- Last joint of a prosthetic finger: this pin is the hinge, and must also keep the linkage from folding past its dead point.
- It is held in a steel carrier 3 mm thick, in a reamed 3 mm hole, countersunk to 3.4 mm on the hinge side and plain on the other.
- On one side a soft stainless link turns on it: eye 4 mm across, 2.8 mm long, over a 0.3 mm washer with a 3.85 mm bore; end play 0.15 mm.
- On the other side a second link, 3 mm thick and with its rims rounded by 0.5 mm, swings past, 0.3 mm from the carrier's face. In a full fist its straight edge is 1.9 mm from the pin's axis and closing in. It must be stopped just beyond that.
- Allow 350 N across the eye.
- Wet use, 400 a year.

The stop costs no extra part, because the riveted end does the work. It stands 1.6 mm proud of the carrier and is 3.6 mm across. Its 1.8 mm radius leaves 0.1 mm to the passing link in a full fist and catches it just after. Past the 0.3 mm gap, the head overlaps the link by 1.3 mm, less a 0.5 mm rounding on its rim and another on the link's, so the straight flanks meet over only 0.3 mm.

A head formed in place calls for a soft, tough metal, and the stainless eye for one that does not gall. Nickel silver, turned from rod, meets both.

The shank is 3.03 mm, pressed into its 3 mm hole before riveting. The journal, 3.9 × 3.25 mm, takes washer, eye and end play. A turned head of 5.4 mm closes the hinge side.

The model, in build123d:

```python
"""Tip pin. As set, with a raised head on the carrier."""

from build123d import *

LINK = 3  # thickness of every link
EDGE_R = 0.5  # polished edges
EDGE_BREAK = 0.3  # chamfer on the turned head
EYE_D = 4
EYE_LENGTH = 2.8
EYE_PLAY, END_PLAY = 0.1, 0.15  # the eyes are greased with PTFE paste
GAP = 0.3
JOURNAL = GAP + EYE_LENGTH + END_PLAY  # from the shoulder to the head
PIN_HEAD_D, PIN_HEAD = 5.4, 1.2
SHANK_D, SHANK_PRESS = 3, 0.03  # every shank is pressed into a reamed or honed hole, with retaining compound
STEEL_PRESS, STEEL_ROOT_R = 0.015, 0.2  # a steel pin has less interference, and a round root that lies in its seat's lead-in
TIP_HEAD_D, TIP_HEAD = 3.6, 1.6  # the riveted head stands proud: the passing link meets it just past the full fist, so the linkage cannot fold past its dead point
BUSH_LEAD = 0.1
FRICTION_THICK, FRICTION_SQUEEZE = 1, 0.2
SIDE_Z, LUG_Z = 7, 0.5  # only their difference counts here: the long pin's shank
PINS = {
    "Knuckle pin": (GAP + EYE_LENGTH + FRICTION_THICK - FRICTION_SQUEEZE, LINK),
    "Hinge pin": (JOURNAL, LINK),
    "Tip pin": (JOURNAL, LINK),
    "Long pin": (JOURNAL, SIDE_Z - LUG_Z),
}
STEEL_PINS = ("Knuckle pin", "Long pin")  # other pins of the hand, in steel: only hardened eyes turn on them


def outline(corners):
    """The face inside a list of corners."""
    with BuildSketch() as shape:
        with BuildLine():
            Polyline([c[:2] for c in corners], close=True)
        make_face()
        for x, y, radius in [c for c in corners if len(c) > 2]:
            fillet(shape.vertices().sort_by_distance((x, y, 0))[0], radius)
    return shape.sketch


def shank_d(kind):
    return SHANK_D + (STEEL_PRESS if kind in STEEL_PINS else SHANK_PRESS)


def shoulder_pin(kind, end=None, extra=0.0):
    """A pin with a plain round head. Its shoulder is z = 0, and its shank points down. end: the corners of a riveted end, in place of the lead-in. extra: more shank, to be riveted."""
    journal, shank = PINS[kind]
    slim, stout, top = shank_d(kind) / 2, (EYE_D - EYE_PLAY) / 2, journal + PIN_HEAD
    end = end or [(slim, EDGE_BREAK - shank - extra), (slim - EDGE_BREAK, -shank - extra)]
    root = (slim, 0, STEEL_ROOT_R) if kind in STEEL_PINS else (slim, 0)
    head = [(0, top), (PIN_HEAD_D / 2 - EDGE_BREAK, top), (PIN_HEAD_D / 2, top - EDGE_BREAK), (PIN_HEAD_D / 2, journal)]
    with BuildPart() as pin:
        with BuildSketch(Plane.XZ):
            add(outline([*head, (stout, journal), (stout, BUSH_LEAD), (stout - BUSH_LEAD, 0), root, *end, (0, end[-1][1])]))
        revolve(axis=Axis.Z)
    return pin.part


shank = PINS["Tip pin"][1]
rim, end = TIP_HEAD_D / 2, -shank - TIP_HEAD

result = shoulder_pin("Tip pin", [(shank_d("Tip pin") / 2, -shank), (rim, -shank), (rim, end, EDGE_R)])
```
